A naturally cooled servo motor uses its 58 mm stator core as its outer wall, between two end castings whose cross-shaped outline is 94 mm over the flats with arms 58 mm wide, R2 on their corners and R7 in the recesses; a 0.3 mm skin of resin and paint must bring the core flush with them. From the axis, four M5 tie screws pass at (41.5, −20) and its quarter turns, and 4 mm pins enter at (42, 24) and two of its quarter turns. Inside, an eight-pole rotor turns at 24.5 mm radius, and twelve coils, each 76 turns of 0.5 mm wire round one tooth, need 1.2 mm of insulation on the slot walls. The sheets are 0.5 mm thick, 580,000 a year.

Progressive stamping in M400-50A suits 580,000 sheets a year, and the pin holes serve as the die's pilots.

The outline is the castings' cross drawn in by 0.3 for the skin. A 50 mm bore leaves 0.5 to the rotor. Teeth are 7.5 wide, and slots reach to 38.5 along the tooth axes.

Each tooth's flux splits in two behind it, so the yoke needs about half a tooth, 3.75. Its narrowest place, between a slot's floor and a tie-screw hole, is 4.0. The arms beyond the yoke hold the screws and pins.

After insulation, one coil side has about 31 mm². Its 76 wires hold 14.9 mm² of copper, a fill of 48%, which a needle winder can lay through the 3 mm slot mouths.

Screw holes are 5.5 and pin holes 4.05. The sheet is alike at every quarter turn.

The part in CadQuery (millimetres):

```python
"""Stator lamination."""

import math
import cadquery as cq

CLEARANCE = {2.5: 2.7, 3: 3.4, 4: 4.5, 5: 5.5, 6: 6.6}
DOWEL_D = 4
BODY_W, ARM_W, NOTCH_R, ARM_R = 94, 58, 7, 2
TIE_AT = (41.5, -20)
TIE_THREAD = 5
HOUSING_SCREW_AT = (42, 24)
DOWEL_AT = HOUSING_SCREW_AT
SHEET = 0.5
RESIN = 0.3
SLOTS, STATOR_BORE, TOOTH_W, TIP_AT, YOKE_AT, SLOT_MOUTH = 12, 50, 7.5, 26.5, 38.5, 3


def tan(degrees):
    return math.tan(math.radians(degrees))


def pinwheel(point):
    """A point and its copies on the other three arms."""
    x, y = point
    return [(x, y), (-y, x), (-x, -y), (y, -x)]


def body(height, grow=0.0):
    """The motor's cross-shaped section."""
    length, width = BODY_W + 2 * grow, ARM_W + 2 * grow
    middle = (length + width) / 4  # between the notch corners and the arm ends
    return (
        cq.Workplane("XY")
        .rect(length, width)
        .extrude(height)
        .union(cq.Workplane("XY").rect(width, length).extrude(height))
        .edges("|Z")
        .filter(lambda e: max(abs(e.Center().x), abs(e.Center().y)) > middle)
        .fillet(ARM_R + grow)
        .edges("|Z")
        .filter(lambda e: max(abs(e.Center().x), abs(e.Center().y)) < middle)
        .fillet(NOTCH_R - grow)
    )


TIE_HOLES = pinwheel(TIE_AT)


def slot_corners():
    """Half of the slot that lies on +x, from its mouth to the middle of its floor."""
    half = math.radians(180 / SLOTS)

    def on_tooth(u, v):
        return (u * math.cos(half) + v * math.sin(half), u * math.sin(half) - v * math.cos(half))

    return [
        on_tooth(TIP_AT, TIP_AT * tan(180 / SLOTS) - SLOT_MOUTH / 2 / math.cos(half)),
        on_tooth(TIP_AT, TOOTH_W / 2),
        on_tooth(YOKE_AT, TOOTH_W / 2),
        (YOKE_AT / math.cos(half), 0),
    ]


def slot(height):
    half = [(STATOR_BORE / 2 - 1, SLOT_MOUTH / 2), *slot_corners()]
    return (
        cq.Workplane("XY")
        .polyline([(x, -y) for x, y in half] + half[-2::-1])
        .close()
        .extrude(height)
        .edges("|Z")
        .filter(lambda e: abs(e.Center().y) > SLOT_MOUTH / 2 + 0.1)
        .fillet(0.8)
    )


SHEET_DOWEL_HOLE = DOWEL_D + 0.05

sheet = (
    body(SHEET, -RESIN)
    .faces(">Z")
    .workplane(origin=(0, 0, 0))
    .hole(STATOR_BORE)
    .pushPoints(TIE_HOLES)
    .hole(CLEARANCE[TIE_THREAD])
    .pushPoints(pinwheel(DOWEL_AT))
    .hole(SHEET_DOWEL_HOLE)
)

slot_cutter = slot(SHEET)
for i in range(SLOTS):
    sheet = sheet.cut(slot_cutter.rotate((0, 0, 0), (0, 0, 1), i * 360 / SLOTS))

result = sheet
```
